Under a quadcopter's body hangs a tray that carries the battery on top and a payload beneath. Datum: the tray's centre, X to the nose.

- Four posts, 6.35 mm thick and 40 mm long, tapped M3, come down to it at (±48, ±32).
- The battery is 130 x 40 x 25 mm, lies along X and weighs 310 g. Students change it often, without tools.
- Payloads of up to 400 g bring their own brackets with M3 screws.
- The landing legs pass on both sides at x = 0; their inner faces are 52 mm from the centre line at this height.

The static load is 7 N, three times that on landing. Outdoors, dry. 2,000 a year.

Straps hold a battery without tools, so the tray is a flat plate with strap slots. The slots at y = ±23.5 mm lie just outside the 40 mm pack; three more give other places. All are 3.4 mm wide and run along X.

At 106 x 80 mm the plate reaches past its posts and stays more than 10 mm clear of the legs. The slots leave 63 mm of section at mid-length. With 21 N there on a 96 mm span, 1.6 mm phenolic laminate sees 21 x 96/4 / (63 x 1.6²/6) = 19 MPa, which it bears easily.

M3 clearance holes take the payload's brackets; those at (±38, ±35.5) stay free beside the battery. The tray is drilled and routed from one side.

The model, in CadQuery:

```python
"""Battery tray. Takes a 130 x 40 x 25 pack lengthwise between its posts, strapped through the slots."""

import cadquery as cq

M3_CLEAR = 3.2
PLATE_T = 1.6
STRAP_W = 3.4
TRAY_L, TRAY_W, TRAY_R, TRAY_POST = 106, 80, 6, (48, 32)
TRAY_SLOTS = [(0, 61), (23.5, 64), (-23.5, 64), (31.5, 64), (-31.5, 64)]  # y, length
TRAY_HOLES = [(38, 19), (38, 35.5)]
TRAY_TAIL_X, TRAY_TAIL_PITCH = -43.5, 16
QUADRANTS = [(1, 1), (-1, 1), (-1, -1), (1, -1)]


def four(*points):
    """Each point with its mirror images about both axes."""
    return [(sx * x, sy * y) for x, y in points for sx, sy in QUADRANTS]


tray = (
    cq.Workplane("XY")
    .box(TRAY_L, TRAY_W, PLATE_T, centered=(True, True, False))
    .edges("|Z")
    .fillet(TRAY_R)
)

for y, length in TRAY_SLOTS:
    tray = tray.cut(
        cq.Workplane("XY").center(0, y).slot2D(length, STRAP_W).extrude(PLATE_T)
    )

tray = (
    tray.faces(">Z")
    .workplane(origin=(0, 0, PLATE_T))
    .pushPoints(four(TRAY_POST, *TRAY_HOLES))
    .hole(M3_CLEAR)
    .pushPoints([(TRAY_TAIL_X, i * TRAY_TAIL_PITCH) for i in (-1, 0, 1)])
    .hole(M3_CLEAR)
)

result = tray
```
